- Guides a jack's ram where it leaves the guide tube.
- Datum: the lower edge of the head's bore, on the axis.
- Head: steel, bore 71 mm, 25 mm deep to a shoulder. A 3 mm grease way enters that bore at 45°, 15 mm above the datum.
- Ram: ground to 62.92 mm, then hard chromed, which adds a little.
- Motion: 310 mm of travel at up to 67 mm/s, without turning.
- Load: small side forces; the jack's main load passes by.
- The bush must stay in place as the ram moves both ways, and be greased from outside, at whatever angle it is pressed in.
- Annual need: 300.

Chromed steel slides slowly here under grease, which suits CuSn12 bronze. The bush is turned with an even 4 mm wall, so it closes evenly when pressed in.

The outside is 71.1 mm for a 71 mm bore, and that 0.1 mm of interference holds it against the ram's drag. Pressing also closes the inside, so I turn it to 63.1 mm. It should finish near 63 mm and leave running play over the chromed ram.

Length is 25 mm, the full depth of the seat. A groove 4 mm wide runs round the outside at the height of the grease way, and another round the inside. A 3 mm hole joins them, and grease then reaches the ram all round. At the grooves 2 mm of wall remains. Edges have 1 mm chamfers for pressing in and for the ram.

CAD program (FreeCAD, mm):

```python
"""Head bush."""

import FreeCAD as App
import Part
from FreeCAD import Vector

PRESS = 0.1
LEAD_IN = 1
GREASE_WAY = 3
GREASE_GROOVE_W = 4
GREASE_GROOVE = 2
VENT_ANGLE = 45
HEAD_L = 26
HEAD_BUSH_D = 71
HEAD_BUSH_L = 25
HEAD_FEED_DROP = 11  # from the guide tube's top edge down to the grease way
ROD_D = 63

BUSH_FEED_Z = HEAD_L - HEAD_FEED_DROP


def barrel(d, z0, z1):
    return Part.makeCylinder(d / 2, z1 - z0, Vector(0, 0, z0))


def groove(d, floor, z, width):
    return barrel(d + 2, z, z + width).cut(barrel(floor, z, z + width))


def make_flat_ring(inside, outside, width, edge=0):
    ring = barrel(outside, 0, width).cut(barrel(inside, 0, width))
    if edge:
        ring = ring.makeChamfer(edge, [e for e in ring.Edges if isinstance(e.Curve, Part.Circle)])
    return ring


inside, outside = ROD_D + PRESS, HEAD_BUSH_D + PRESS  # the bore closes as the bush is pressed in, and the rod gains its chrome
z = BUSH_FEED_Z - GREASE_GROOVE_W / 2
bush = make_flat_ring(inside, outside, HEAD_BUSH_L, LEAD_IN)
bush = bush.cut(groove(outside, HEAD_BUSH_D - GREASE_GROOVE, z, GREASE_GROOVE_W))
bush = bush.cut(barrel(ROD_D + GREASE_GROOVE, z, z + GREASE_GROOVE_W))

outward = App.Rotation(Vector(0, 0, 1), VENT_ANGLE).multVec(Vector(1, 0, 0))
feed = Part.makeCylinder(GREASE_WAY / 2, outside / 2, Vector(0, 0, BUSH_FEED_Z), outward)
bush = bush.cut(feed)

result = bush
Part.show(result)
```
